This spring carries a prosthetic foot's load from ankle to ball. Its datum is the bolt's axis at the top face, under a steel adapter 57 mm long and 35 wide. A 28 mm washer bears 42 mm below, and a 16 mm steel bush round the M10 bolt limits the squeeze. Two 5 mm dowels, 13.5 mm ahead and behind, reach 10 mm down. Each step puts 1,200 N upward on the ball, 116 mm ahead, for two million cycles. Proof is 2,240 N there or 27 mm behind the axis; twist is 50 N·m. The room is 140 mm forward, 45 back, 60 wide and 74 down. Foam poured round it must lock in, and rise to the top face behind the adapter. It works wet, from −10 to 45 °C. Moulds have no slides; 3,000 are needed a year.

The part must bend two million times and stay put in water, so I choose acetal homopolymer, injection moulded. Thick acetal cools slowly and is prone to voids, so block and leaf are cored to ribs 4 mm thick.

The leaf has six ribs on a 4 mm sole plate. Its depth grows from 8.5 mm at the ball to 30 mm near the block. Halfway, at 19 mm, a step makes 1,200 × 44 = 53 N·m, or about 32 MPa in the crests.

Slots open upward in the leaf and pockets downward in the block, with 0.6° of draft, so two halves suffice. The plate sweeps into the block's front wall on a 45 mm radius, which avoids a notch at the knee.

A walled pocket holds the bush, and a hole in its roof centres it. One dowel has a hole, the other a slot, which forgives their spacing. Foam keys into slots and pockets, and rises through a 13 mm hole that lies partly behind the adapter.

The model, in CadQuery:

```python
"""Keel. The bolt's axis is z, the toes point to -x, and the top face is at z = 80."""

import math
import cadquery as cq

TOP = 80  # the flat top above the ball
BALL_X = -116
KEEL_W, KEEL_FRONT_X, KEEL_BACK_X = 42, -28.5, 38.5
VENT_X, VENT_D = 27, 13  # the foam rises through this hole
WALL, ROOF, CROSS_WALL, RIB_COUNT, DRAFT = 4, 3, 2, 6, 0.6
CELL_R, FLOOR_R, EDGE_R = 1.5, 1, 1.5  # in the corners of the pockets, at their floors, and along the keel's lower edge
LEAF_Z, LEAF_R, LEAF_SLOPE = 9, 140, 29  # the leaf's underside is lowest over the ball, and curves up by this radius to this angle
TIP_X, TIP_R, TIP_W, TIP_CORNER = -132, 35, 52, 8  # its broad, upturned tip
LEAF_DEPTHS = [(-20, 3.5), (0, 8.5), (20, 14), (45, 19), (70, 24), (95, 30)]  # along the leaf from the ball, and its depth there, which gives an even stress
SLOT_FRONT_X, SLOT_BACK_X = -128, -28.8  # the slots between its ribs
SWEEP_Z, SWEEP_R = 63, 45  # the sole plate's underside at the knee: where that stands upright, and its radius
BEND_X, BEND_R, BEND_ANGLE, FLOOR_TO_Z = -43, 15, 25, 66  # its upper side, the slots' floor: the bend with which it follows, and how high it ends
BUSH_Z, KNEE_R, LEDGE_X, LEDGE_SLOPE = 38, 50, 20, 24  # the block's underside is level round the bush, and from this x rises over the heel
BUSH_D = 16
BUSH_PLAY = 0.2
POCKET_L = 16.5
PIN_D = 5
PIN_X = 13.5
PIN_PLAY, PIN_HOLE_DEPTH = 0.05, 10.5  # the dowels slip into a hole and a slot of the keel
PIN_SLOT_L, PIN_END_PLAY = 14.5, 0.4  # the slot runs on forward, and so cores out the middle of the block
RIB_END_X = KEEL_BACK_X - KEEL_W / 2  # where the keel's back begins to round
RIB_PITCH = (KEEL_W - WALL) / (RIB_COUNT - 1)  # in the block
CURVE_RUN = LEAF_R * math.radians(LEAF_SLOPE)
LEAN = math.tan(math.radians(DRAFT))


def on_leaf(run, rise=0):
    """The (x, z) on the leaf's underside so far behind the ball (or before it, on the tip), or so far above it."""
    radius = LEAF_R if run > 0 else TIP_R
    turn = min(run / radius, math.radians(LEAF_SLOPE))
    along, up = run - turn * radius, rise - radius
    return (
        BALL_X + along * math.cos(turn) - up * math.sin(turn),
        LEAF_Z + radius + along * math.sin(turn) + up * math.cos(turn),
    )


def on_slope(x, rise=0):
    """The (x, z) on the straight part of the leaf's underside, or so far above it."""
    from_x, from_z = on_leaf(CURVE_RUN, rise)
    return x, from_z + (x - from_x) * math.tan(math.radians(LEAF_SLOPE))


def on_ledge(x):
    """The (x, z) on the slope of the block's underside, behind the bush."""
    return x, BUSH_Z + (x - LEDGE_X) * math.tan(math.radians(LEDGE_SLOPE))


def on_bend(start, heading, radius, angle):
    """The (x, z) after a turn by this angle (to the left if positive) from a start with this heading."""
    side = math.copysign(radius, angle)
    before, after = math.radians(heading), math.radians(heading + angle)
    return (
        start[0] + side * (math.sin(after) - math.sin(before)),
        start[1] + side * (math.cos(before) - math.cos(after)),
    )


def leaf_line(rise=0):
    """From the side, the leaf's underside from beyond its tip to the end of its curve, or a line so far above it."""
    tip_run = LEAF_DEPTHS[0][0]
    return (
        cq.Workplane("XZ")
        .moveTo(*on_leaf(tip_run, rise))
        .threePointArc(on_leaf(tip_run / 2, rise), on_leaf(0, rise))
        .threePointArc(on_leaf(CURVE_RUN / 2, rise), on_leaf(CURVE_RUN, rise))
    )


def underside():
    """From the side, the keel's underside: tip, leaf, knee, the washer's seat and the ledge."""
    slope, ledge_slope = math.radians(LEAF_SLOPE), math.radians(LEDGE_SLOPE)
    knee_x = (BUSH_Z - on_slope(0)[1]) / math.tan(slope)
    knee_run = KNEE_R * math.tan(slope / 2)
    ledge_run = KNEE_R / 2 * math.tan(ledge_slope / 2)
    return (
        leaf_line()
        .lineTo(*on_slope(knee_x - knee_run * math.cos(slope)))
        .tangentArcPoint((knee_x + knee_run, BUSH_Z), relative=False)
        .lineTo(LEDGE_X - ledge_run, BUSH_Z)
        .tangentArcPoint(on_ledge(LEDGE_X + ledge_run * math.cos(ledge_slope)), relative=False)
        .lineTo(*on_ledge(KEEL_W))
    )


def keel_width(x):
    """At the top face's level. The leaf widens from the block to its tip."""
    return KEEL_W + (TIP_W - KEEL_W) * max(KEEL_FRONT_X - x, 0) / (KEEL_FRONT_X - TIP_X)


def keel_plan():
    """The keel's outline from above."""
    outline = (
        cq.Workplane("XY")
        .moveTo(TIP_X, -keel_width(TIP_X) / 2)
        .lineTo(KEEL_FRONT_X, -KEEL_W / 2)
        .lineTo(RIB_END_X, -KEEL_W / 2)
        .threePointArc((KEEL_BACK_X, 0), (RIB_END_X, KEEL_W / 2))
        .lineTo(KEEL_FRONT_X, KEEL_W / 2)
        .lineTo(TIP_X, keel_width(TIP_X) / 2)
        .close()
        .val()
    )
    return (
        cq.Sketch()
        .face(outline)
        .vertices(">>X[1]")
        .fillet(TIP_R)
        .reset()
        .vertices("<X")
        .fillet(TIP_CORNER)
        .reset()
    )


def drafted(plan, z, height, lean=LEAN):
    """The plan, set at this z and drawn out by this height (down if negative). It grows by the lean."""
    solids = []
    for face in plan:
        outline = face.outerWire()
        end = outline.offset2D(abs(height) * lean, "intersection")[0]
        solids.append(
            cq.Solid.makeLoft(
                [
                    outline.moved(cq.Location((0, 0, z))),
                    end.moved(cq.Location((0, 0, z + height))),
                ]
            )
        )
    return cq.Workplane(obj=cq.Compound.makeCompound(solids))


def lower_edges(shape):
    """The edges round the faces that look down."""
    faces = shape.faces().filter(lambda face: face.normalAt().z < -0.1)
    edge_lists = [face.Edges() for face in faces.vals()]
    return faces.edges().filter(
        lambda edge: sum(any(edge.isSame(other) for other in edges) for edges in edge_lists) == 1
    )


def keel_form():
    """The keel's outer shape. Its edges are rounded, so that they don't cut the foam."""
    back = [on_leaf(run, depth) for run, depth in LEAF_DEPTHS]
    side = (
        underside()
        .lineTo(KEEL_W, TOP)
        .lineTo(KEEL_FRONT_X, TOP)
        .spline(back[::-1], includeCurrent=True)
        .close()
        .extrude(TIP_W, both=True)
    )
    form = drafted(keel_plan(), TOP, -TOP).intersect(side)
    form = lower_edges(form).fillet(EDGE_R)
    back_face = form.faces().filter(lambda face: face.normalAt().z > 0.1 and face.Center().z < TOP - 1)
    return back_face.edges("not >Z").fillet(FLOOR_R)


def slot_sides(k, x, floor_z):
    """The two points (x, y) at the top face's level between which slot k lies, so that the ribs have the full wall at its floor."""
    growth = (TOP - floor_z) * LEAN
    width = keel_width(x) + 2 * growth
    pitch = (width - WALL) / (RIB_COUNT - 1)
    return [(x, k * pitch - width / 2 + y) for y in (WALL - growth, pitch + growth)]


def leaf_slots():
    """The slots between the leaf's ribs, open upward."""
    start, end = on_leaf(LEAF_DEPTHS[0][0], WALL), (SLOT_BACK_X + 1, FLOOR_TO_Z)
    plan = cq.Sketch()
    for k in range(RIB_COUNT - 1):
        corners = slot_sides(k, *on_slope(SLOT_BACK_X, WALL / 2)) + slot_sides(k, SLOT_FRONT_X, LEAF_Z + WALL)[::-1]
        plan = plan.polygon(corners + corners[:1])
    plan = plan.reset().vertices().fillet(CELL_R + (TOP - BUSH_Z) * LEAN).reset()

    bend_start = on_slope(BEND_X, WALL)
    side = (
        leaf_line(WALL)
        .lineTo(*bend_start)
        .threePointArc(
            on_bend(bend_start, LEAF_SLOPE, BEND_R, BEND_ANGLE / 2),
            on_bend(bend_start, LEAF_SLOPE, BEND_R, BEND_ANGLE),
        )
        .tangentArcPoint(end, relative=False)
        .lineTo(end[0], TOP)
        .lineTo(start[0], TOP)
        .close()
        .extrude(TIP_W, both=True)
    )
    slots = drafted(plan, TOP, LEAF_Z - TOP, -LEAN).intersect(side)
    return lower_edges(slots).fillet(FLOOR_R)


def block_cells():
    """The pockets in the ankle block, open downward: slots between its ribs, which run out in the knee and of which the middle ones stop under the dowels, and one pocket under the vent."""
    front_x, back_x = SLOT_BACK_X - SWEEP_R, RIB_END_X + CROSS_WALL
    pocket_x = POCKET_L / 2 + CROSS_WALL
    cell_w = RIB_PITCH - WALL
    middle = (-RIB_PITCH, 0, RIB_PITCH)
    half_w = math.sqrt((KEEL_W / 2 - WALL) ** 2 - CROSS_WALL**2)
    vent_pocket = (
        cq.Workplane("XY")
        .moveTo(back_x, -half_w)
        .threePointArc((KEEL_BACK_X - WALL, 0), (back_x, half_w))
        .close()
        .val()
    )
    plan = (
        cq.Sketch()
        .face(vent_pocket)
        .push([((front_x + RIB_END_X) / 2, y) for y in (-2 * RIB_PITCH, 2 * RIB_PITCH)])
        .rect(RIB_END_X - front_x, cell_w)
        .push([((front_x - pocket_x) / 2, y) for y in middle])
        .rect(-pocket_x - front_x, cell_w)
        .push([((pocket_x + RIB_END_X) / 2, y) for y in middle])
        .rect(RIB_END_X - pocket_x, cell_w)
        .reset()
        .vertices()
        .fillet(CELL_R)
        .reset()
    )

    wall = [(SLOT_BACK_X + CROSS_WALL - (TOP - ROOF - z) * LEAN, z) for z in (TOP, SWEEP_Z)]
    sole = (
        cq.Workplane("XZ")
        .moveTo(*wall[0])
        .lineTo(*wall[1])
        .threePointArc(
            on_bend(wall[1], -90 - DRAFT, SWEEP_R, -75 / 2),
            on_bend(wall[1], -90 - DRAFT, SWEEP_R, -75),
        )
        .lineTo(TIP_X, 0)
        .lineTo(TIP_X, TOP)
        .close()
        .extrude(TIP_W, both=True)
    )
    under_pins = cq.Workplane(
        "XY", origin=(RIB_END_X + CROSS_WALL / 2 - TOP, 0, TOP - PIN_HOLE_DEPTH - CROSS_WALL)
    ).box(TOP, RIB_PITCH, TOP, centered=(False, True, False))
    cells = drafted(plan, TOP - ROOF, 2 * BUSH_Z / 3 - TOP).cut(sole).cut(under_pins)

    roofs = cells.faces().filter(lambda face: face.normalAt().z > 0.5)
    fronts = cells.faces().filter(
        lambda face: face.normalAt().x < -0.5 and face.Center().x < SLOT_BACK_X + CROSS_WALL
    )
    front_edges = fronts.edges().filter(lambda edge: abs(edge.tangentAt(0.5).y) < 0.5)
    return roofs.edges().add(front_edges).fillet(FLOOR_R)


def vent():
    """The hole behind the adapter."""
    return (
        cq.Workplane("XY", origin=(VENT_X, 0, TOP))
        .circle(VENT_D / 2)
        .extrude(-ROOF - FLOOR_R, taper=DRAFT)
    )


def pin_holes():
    """A hole and a slot for the adapter's dowels."""
    width = PIN_D + PIN_PLAY
    floor_z = TOP - PIN_HOLE_DEPTH
    slot = (
        cq.Sketch()
        .push([(PIN_D / 2 + PIN_END_PLAY - PIN_X - PIN_SLOT_L / 2, 0)])
        .slot(PIN_SLOT_L - width, width)
        .reset()
    )
    return (
        cq.Workplane("XY", origin=(PIN_X, 0, floor_z))
        .circle(width / 2)
        .extrude(PIN_HOLE_DEPTH, taper=-DRAFT)
        .union(drafted(slot, floor_z, PIN_HOLE_DEPTH))
        .faces("<Z")
        .edges()
        .fillet(FLOOR_R)
    )


def bush_pocket():
    """A walled pocket in the block's middle, which the washer shuts. A hole through its roof centres the bush."""
    plan = cq.Sketch().rect(POCKET_L, 3 * RIB_PITCH - WALL).vertices().fillet(CELL_R).reset()
    hole = (
        cq.Workplane("XY", origin=(0, 0, TOP))
        .circle((BUSH_D + BUSH_PLAY) / 2)
        .extrude(-ROOF - FLOOR_R, taper=-DRAFT)
    )
    return (
        drafted(plan, TOP - ROOF, BUSH_Z - TOP + ROOF)
        .faces(">Z")
        .edges()
        .fillet(FLOOR_R)
        .union(hole)
    )


def make_keel():
    """The spring: an ankle block, and a tapered leaf that reaches to the ball."""
    keel = keel_form()
    for room in (leaf_slots(), block_cells(), vent(), pin_holes(), bush_pocket()):
        keel = keel.cut(room)
    return keel


result = make_keel()
```
